This part holds a 50 W servo motor on a robot casting, and lets a fitter tension its toothed belt.

From the motor axis, with y along the belt:
- Motor: 40 mm square, with a pilot Ø30 x 2.5 mm. Its 4 mm thick ears have two M4 clearance holes on Ø46, at 45° and 225°.
- Casting: a flat face round an opening 44 to 45 mm wide, with M4 threads at (±27, ±10). The motor or its pulley reaches through the opening.
- The pulley's lower rim turns 5 mm above the motor's flange face.
- In one place a second such motor sits 44.3 mm away along y.
- The belt pulls with up to 42 N at peak torque, 9.5 mm above the flange face.
- The belt needs about 1 mm of adjustment.

Three go into each robot, 2,400 a year.

Pilot, threads and slots all lie in one plane, so I laser-cut the plate from mild steel, tap two holes and zinc it.

The thickness is 4 mm. That gives the M4 motor screws one diameter of thread, and leaves 1 mm under the pulley's rim. The motor screws come from behind through the ears, so their heads stay clear of the belt.

The plate is 66 mm wide and rests on about 11 mm of casting at each side of the opening. Its 42 mm height leaves 2.3 mm to a second plate, which the two share when both belts are tensioned. Four slots, 4.5 x 8 mm, run along the belt and give ±2 mm of travel. The 30.4 mm bore takes the pilot with a little play, since the belt sets the final position anyway.

The model, in CadQuery:

```python
"""Motor plate."""

import cadquery as cq

CLEAR = {4: 4.5}
MOTOR_PILOT = 30
MOTOR_PCD = 46
MOTOR_PLATE, MOTOR_SLOTS = (66, 42, 4), [(27, 10), (-27, 10), (27, -10), (-27, -10)]

result = (
    cq.Workplane("XY")
    .box(*MOTOR_PLATE, centered=(True, True, False))
    .edges("|Z")
    .fillet(3)
    .faces(">Z")
    .workplane()
    .hole(MOTOR_PILOT + 0.4)
    .faces(">Z")
    .workplane()
    .pushPoints(MOTOR_SLOTS)
    .slot2D(8, CLEAR[4], 90)
    .cutThruAll()
    .faces(">Z")
    .workplane()
    .polarArray(MOTOR_PCD / 2, 45, 360, 2)
    .hole(4)
)
```
